A robot's floor post ends in a square tube, 90 mm outside with 4 mm walls and 8 mm corner radii, and needs an end piece that takes a bought levelling foot. The foot has an M20 stud that ends 90 mm above the floor, a bell that rises to 34 mm, and a 10 mm lock nut that tightens from below. The tube's end stands at 74 mm in the middle setting and must adjust 10 mm up or down. The post presses down with about 2 kN and gets small side loads when the robot brakes. Yearly need: 300.

The stud needs a thread that stays fully engaged over the whole adjustment. I use a 20 mm plate, which gives one diameter of M20 thread. In the middle setting it lies from 54 to 74 mm above the floor. The nut then has 10 mm of air above the bell, and the stud stands 16 mm out of the plate. Raised by 10 mm, the stud still passes right through with 6 mm to spare.

The plate is S235, because it is welded to the tube. It is laser-cut to the tube's own outline, 90 x 90 with 8 mm corners, so it doesn't stick out past the post. Only the foot does: it is 100 mm across and reaches 5 mm beyond each side. The M20 thread is cut through the middle after welding, so that heat can't distort it.

The part in FreeCAD (millimetres):

```python
"""Post sole. z = 0 is the plate's underside, 54 mm above the floor in the middle setting."""

import FreeCAD as App
import Part
from FreeCAD import Vector

POST_W, POST_H, POST_R = 90, 90, 8
SOLE_T = 20

sole = Part.makeBox(POST_W, POST_H, SOLE_T, Vector(-POST_W / 2, -POST_H / 2, 0))
corners = [e for e in sole.Edges if e.BoundBox.ZLength > SOLE_T / 2]
sole = sole.makeFillet(POST_R, corners)

result = sole.cut(Part.makeCylinder(20 / 2, SOLE_T))
Part.show(result)
```
